If a robot's base axis runs past its limit, this pin under the turning column meets a stop on the base through a polyurethane buffer on either side. It hangs in a bore of 44 mm diameter and 44.3 mm depth in a downward-facing boss; measured down from the boss face, the buffers are centred at 42 mm with their backs 15 mm from the pin's axis, each 54 mm long down the pin and held by one M6 screw, and they push square to their backs with up to 65 kN. A stock holder plate, 20 × 5 mm, is screwed to the boss face with its edge 15.1 mm from the axis and must keep the pin in and from turning, a fixed ledge passes 25 mm from the axis, and 300 pins are needed a year.

Bending at the boss face settles the material. The moment is 65 kN × 42 mm = 2.7 kN m, and the section there, a 44 mm round with flats 30 mm apart, has a modulus of about 5,600 mm³. That gives some 490 MPa, too much for plain carbon steel but within tempered 42CrMo4.

The pin is turned from tempered bar to 43.96 mm for a sliding fit, and both flats are milled over the 70 mm that hang out. They seat the buffers over their whole length. Where the flats end, at the boss face, they leave a step. The holder plate lies on this step and along one flat, so it stops the pin from both falling and turning.

One M6 thread right through serves both buffer screws.

The model, in CadQuery:

```python
"""Striker; z = 0 on the boss face, and z runs down, out of the bore."""

import cadquery as cq

SLIP = 0.04  # comes off a spigot

HUB_Z = 266
STOP_THICK = 20
STRIKER_FACE = 318
STRIKER_LENGTH = 70
STRIKER_D = 44
STRIKER_FLATS = 30
STRIKER_SEAT = 44
STRIKER_EDGE = 1
STRIKER_THREAD = 6

striker = (
    cq.Workplane("XY", origin=(0, 0, -STRIKER_SEAT))
    .circle((STRIKER_D - SLIP) / 2)
    .extrude(STRIKER_SEAT + STRIKER_LENGTH)
    .edges("%CIRCLE")
    .chamfer(STRIKER_EDGE)
)

flats = (
    cq.Workplane("XY")
    .pushPoints([(0, s * STRIKER_FLATS) for s in (1, -1)])
    .rect(STRIKER_D, STRIKER_FLATS)
    .extrude(STRIKER_LENGTH)
)

thread = (
    cq.Workplane("XZ", origin=(0, 0, STRIKER_FACE - HUB_Z - STOP_THICK / 2))
    .circle(STRIKER_THREAD / 2)
    .extrude(STRIKER_FLATS, both=True)
)

result = striker.cut(flats).cut(thread)
```
